A small servo motor's rotor core carries two rows of ten magnets and passes their torque to the shaft. The core is built up from thin sheets; design the sheet.

Requirements, with angles taken about the shaft's axis:

- Core length 20 mm in all, 10 mm for each row.
- Magnets: inside radius 12.3 mm, 32° wide, spaced at 36°. They are glued on and need a stop at their sides.
- The rows stand 3° apart to cancel cogging, yet both sit on one straight keyway.
- Shaft seat 15.94 mm; keyway 2.5 mm wide and 1 mm deep.
- Peak torque 2.24 N m over the whole core, up to 6,000 rpm.
- The rotor runs 0.4 mm from the stator, so the outside must be true to the bore.
- 60,000 rotors a year, preferably with a single sheet design for both rows.

The 3° between rows comes from one sheet used both ways up. The gap between two of its poles stands 1.5° off the tab, so turning half of the sheets over gives 3° on the same keyway, and a second die is saved.

Sheets of 0.5 mm M400-50A make 20 for each row, 40 for a rotor: 2.4 million a year, which is press work. Bore, tab and outline are cut in one compound die, which keeps them concentric for the 0.4 mm gap.

The outside is 24.6 mm and the bore 16 mm. Ten ribs, 0.7 mm wide and 0.5 mm high, stand between the magnets with about 0.08 mm a side and set their places while the glue cures.

The tab is 2.44 mm wide and 0.8 mm high, so it clears the keyway's floor. At peak each sheet passes 2.24 / 40 = 0.056 N m, about 7 N on the tab.

The part in build123d (millimetres):

```python
"""Rotor lamination. Its tab runs in the shaft's keyway. The rib nearest the tab, midway between two poles, stands half the stagger off it, and the sheets of one row are turned over."""

from build123d import *

CORE_BORE = 16
CORE_PLAY = 0.06
CORE_KEYWAY_W = 2.5
CORE_TAB_H = 0.8
SHEET = 0.5
POLES, STAGGER = 10, 3
CORE_D, CORE_RIB_W, CORE_RIB_H = 24.6, 0.7, 0.5

with BuildPart() as sheet:
    with BuildSketch():
        Circle(CORE_D / 2)
        with PolarLocations(CORE_D / 2, POLES, 180 / POLES + STAGGER / 2):
            RectangleRounded(2 * CORE_RIB_H, CORE_RIB_W, 0.25)
        Circle(CORE_BORE / 2, mode=Mode.SUBTRACT)
        with Locations((0, CORE_BORE / 2)):
            RectangleRounded(CORE_KEYWAY_W - CORE_PLAY, 2 * CORE_TAB_H, 0.25)
    extrude(amount=SHEET)

result = sheet.part
```
